One piece, two jobs: close the window over a turning coupling, and anchor a sensor lead against a 30 N pull. Volume is 500 a year, indoors.

It mounts on the flat side of a motor bracket. Take x from the base's end face, y outward from that side, z from the base's underside.
- Window: x 16.5 to 27.5, z 9 to 21.
- M3 threads: (x 13.5, z 20.5) and (32, 9).
- The motor continues the same flat side from x 36.5 on.
- Bracket ear, x 0 to 8, up to z 11, and to z 12.6 at its root, which has a 1.6 mm radius. On it is a screw head, x 8 to 11, 5.5 across, centred at y 4, z 6.5.
- Lead: runs along x at y 9, z 18.5, in a sleeve 5.2 across that ends at x 51. A bulge in the sleeve ends at x 30.5. Two cable ties, 3.6 wide, sit at x 32.8 and 40.5.

Keep within y 16.

A flat cover with a shelf for the lead is one sheet with one bend. I use laser-cut 1.5 mm aluminium 5052-H32, which bends at a 1.5 mm inside radius without cracking.

The plate overlaps the window on all sides, by 2 mm at the narrowest. Its lower part starts at x 11.7, clear of the ear and its screw head.

Beside the motor the sheet bends outward into a finger whose top is at z 15.9, exactly under the sleeve. The finger starts at x 31, just behind the bulge, which therefore meets the first tie when the lead is pulled. That tie wraps a tongue as wide as the sleeve. The second passes through a 4 x 1.6 mm slot.

The finger's root is 16 mm long. A pull of 30 N upward, at 9 mm, bends the root with 270 N mm, on a section modulus of 16 x 1.5² / 6 = 6 mm³. That gives 45 MPa.

The same pull outward at the second tie is worse. It passes through the flat strip beside the lower screw's head, at x 34.75, which is only 7.9 mm high. It bends the strip with 30 x 5.75 = 173 N mm on 7.9 x 1.5² / 6 = 3 mm³, or 58 MPa, and twists it with 30 x 9.55 = 287 N mm, or 55 MPa of shear. Together that makes √(58² + 3 x 55²), about 110 MPa, still below the 190 MPa or so at which 5052-H32 yields.

CAD program (CadQuery, mm):

```python
"""Coupling lid. The face that lies on the bracket is at y = 0."""

import math

import cadquery as cq

CLEARANCE = {1.6: 1.8, 2: 2.2, 2.5: 2.9, 3: 3.4, 4: 4.5}
BASE_L = 290
BASE_END = BASE_L / 2
BRACKET_W = 28
BRACKET_TOP = 23
BELLY_Z = 5
LID_SCREWS = [(13.5, 20.5), (32, 9)]
LID_T, LID_X, LID_STEP_X, LID_SHOULDER_X, LID_ARM_Z = 1.5, (5, 51), 11.7, 29.5, 12.8
LID_TOP = 24.5
LID_BEND_R, FINGER_X, FINGER_ROOT = 1.5, 31, 16
LEAD_Y = 23
LEAD_Z = 18.5
SLEEVE_D = 5.2
FINGER_Z = LEAD_Z - SLEEVE_D / 2
TIE_X = (177.8, 185.5)
TIE_SLOT = (4, 1.6)


def lid_outline():
    """Corners (x, z) of the lid's plate, up to where the bend begins."""
    x0, x1 = LID_X
    bend = FINGER_Z - LID_T - LID_BEND_R
    return [(LID_STEP_X, BELLY_Z), (x1, BELLY_Z), (x1, bend), (x1 - FINGER_ROOT, bend), (LID_SHOULDER_X, bend),
            (LID_SHOULDER_X, LID_TOP), (x0 + 4, LID_TOP), (x0, BRACKET_TOP - 1), (x0, LID_ARM_Z), (LID_STEP_X, LID_ARM_Z)]


def finger_outline():
    """Corners (x, y) of the finger that the lead is tied to, from where the bend ends."""
    x1, y0, y1 = LID_X[1], LID_T + LID_BEND_R, LEAD_Y - BRACKET_W / 2
    r = SLEEVE_D / 2
    return [(x1, y0), (x1, y1 + r), (FINGER_X, y1 + r), (FINGER_X, y1 - r), (x1 - FINGER_ROOT, y1 - r), (x1 - FINGER_ROOT, y0)]


def tie_slot():
    """Middle (x, y) of the slot for the second tie."""
    return TIE_X[1] - BASE_END, LEAD_Y - (BRACKET_W + SLEEVE_D + TIE_SLOT[1]) / 2


outer = LID_T + LID_BEND_R
bend_z = FINGER_Z - outer
c45 = math.sqrt(0.5)

plate = (
    cq.Workplane("XZ")
    .polyline(lid_outline()).close()
    .pushPoints(LID_SCREWS).circle(CLEARANCE[3] / 2)
    .extrude(-LID_T)
)
bend = (
    cq.Workplane("YZ", origin=(LID_X[1], 0, 0))
    .moveTo(0, bend_z)
    .threePointArc((outer - outer * c45, bend_z + outer * c45), (outer, FINGER_Z))
    .lineTo(outer, FINGER_Z - LID_T)
    .threePointArc((outer - LID_BEND_R * c45, bend_z + LID_BEND_R * c45), (LID_T, bend_z))
    .close()
    .extrude(-FINGER_ROOT)
)
finger = (
    cq.Workplane("XY", origin=(0, 0, FINGER_Z))
    .polyline(finger_outline()).close()
    .pushPoints([tie_slot()]).rect(*TIE_SLOT)
    .extrude(-LID_T)
)

result = plate.union(bend).union(finger)
```
